Rain and dust must stay out, and grease in, at the ring-shaped gap between a fixed housing and the plate that turns in it at 0.47 degrees a second (IP65, 3,000 a year). Measured from the shoulder at the bottom of the seat, the housing offers a 360 mm bore 10 mm deep, and the plate a ground 316 mm land over the whole height. The seal is built on an L-shaped steel ring, 357 mm outside, 328 mm inside and 1.5 mm thick, which stands from 1.5 to 9 mm; a garter spring of 324 mm ring diameter and 2.5 mm coil lies at 3 mm.

The gap is 22 mm wide, too much for rubber alone to bridge and stay put, so NBR is compression-moulded round the steel ring. The steel also keeps the rubber from shrinking as it cools. NBR stands the grease.

The outside is 0.45 mm a side larger than the 360 mm bore, and the steel leg behind it backs the press fit. Two lips run on the land, each 0.8 mm a side smaller than it. The lower one is the main lip, with a groove behind it for the garter spring, which keeps it pressed on as the rubber ages. The upper one, just under the top face, keeps dust off it.

The mould needs ribs to hold the steel ring down while the rubber flows. They leave 49 radial slots in the top face, 0.8 mm wide and 1 mm deep, which reach the steel.

The part in FreeCAD (millimetres):

```python
"""Outer seal. The shoulder at the bottom of the housing's seat is at z = 95, and the top face is up."""

import math

import FreeCAD as App
import Part
from FreeCAD import Vector

LEAD_IN = 1
EDGE = 0.5
PLATE_D = 316
RIM_TOP = 105
SEAL_D = 360
SEAL_Z = 95
SEAL_SQUEEZE, LIP_SQUEEZE = 0.45, 0.8
FRAME_D, FRAME_BORE, FRAME_T, FRAME_BEND, FRAME_FOOT, FRAME_TOP = 357, 328, 1.5, 3, 96.5, 104
GARTER_D, GARTER_COIL, GARTER_Z = 324, 2.5, 98
MARKS, MARK_W, MARK_FROM, MARK_TO = 49, 0.8, 164.5, 177


def section(corners):
    """Half section through corners (r, z) or (r, z, corner radius)."""
    points = [Vector(c[0], 0, c[1]) for c in corners]
    edges = []
    last = None
    for i, (r, z, *radius) in enumerate(corners):
        corner = start = end = points[i]
        arc = None
        if radius:
            before = (points[i - 1] - corner).normalize()
            after = (points[(i + 1) % len(points)] - corner).normalize()
            half = before.getAngle(after) / 2
            setback = radius[0] / math.tan(half)
            start = corner + before * setback
            end = corner + after * setback
            middle = corner + (before + after).normalize() * (radius[0] / math.sin(half) - radius[0])
            arc = Part.Arc(start, middle, end).toShape()
        if last is not None:
            edges.append(Part.LineSegment(last, start).toShape())
        if arc is not None:
            edges.append(arc)
        last = end
    # the first corner is always a sharp one
    edges.append(Part.LineSegment(last, points[0]).toShape())
    return Part.Face(Part.Wire(edges))


def make_seal_frame():
    """L-shaped case: its leg backs the press fit, and its web carries the lips."""
    r, bore, under = FRAME_D / 2, FRAME_BORE / 2, FRAME_TOP - FRAME_T
    profile = section([(bore, FRAME_TOP), (r, FRAME_TOP, FRAME_BEND + FRAME_T), (r, FRAME_FOOT), (r - FRAME_T, FRAME_FOOT), (r - FRAME_T, under, FRAME_BEND), (bore, under)])
    return profile.revolve(Vector(0, 0, 0), Vector(0, 0, 1), 360)


def outer_seal_corners():
    """From the top of the dust lip round the outside to its underside; the main lip is the lower one."""
    seat, lip, land, leg, under, back = SEAL_D / 2 + SEAL_SQUEEZE, PLATE_D / 2 - LIP_SQUEEZE, PLATE_D / 2, FRAME_D / 2 - FRAME_T, FRAME_TOP - FRAME_T, GARTER_D / 2 + EDGE
    return [(lip, RIM_TOP - 1), (land + 2, RIM_TOP - 1), (land + 3, RIM_TOP), (seat - EDGE, RIM_TOP), (seat, RIM_TOP - EDGE), (seat, SEAL_Z + LEAD_IN), (seat - EDGE, SEAL_Z),
            (leg, SEAL_Z), (leg, under, FRAME_BEND), (FRAME_BORE / 2 + 2, under), (FRAME_BORE / 2 + 1, under - 1), (back, under - 1.5), (back, SEAL_Z + 1), (land + 1, SEAL_Z + 1),
            (lip, SEAL_Z + 2.3), (lip, SEAL_Z + 2.8), (land + 2, SEAL_Z + 5), (land + 2, RIM_TOP - 2.8), (lip, RIM_TOP - 1.8)]


def make_garter_spring():
    # its close coils are drawn as one ring
    return Part.makeTorus(GARTER_D / 2, GARTER_COIL / 2, Vector(0, 0, GARTER_Z))


seal = section(outer_seal_corners()).revolve(Vector(0, 0, 0), Vector(0, 0, 1), 360)
seal = seal.cut(make_seal_frame()).cut(make_garter_spring()).removeSplitter()

# marks of the mould's ribs, which hold the frame down
mark = Part.makeBox(MARK_TO - MARK_FROM, MARK_W, RIM_TOP - FRAME_TOP, Vector(MARK_FROM, -MARK_W / 2, FRAME_TOP))
marks = [mark.rotated(Vector(0, 0, 0), Vector(0, 0, 1), i * 360 / MARKS) for i in range(MARKS)]
seal = seal.cut(marks).removeSplitter()

result = seal
Part.show(result)
```
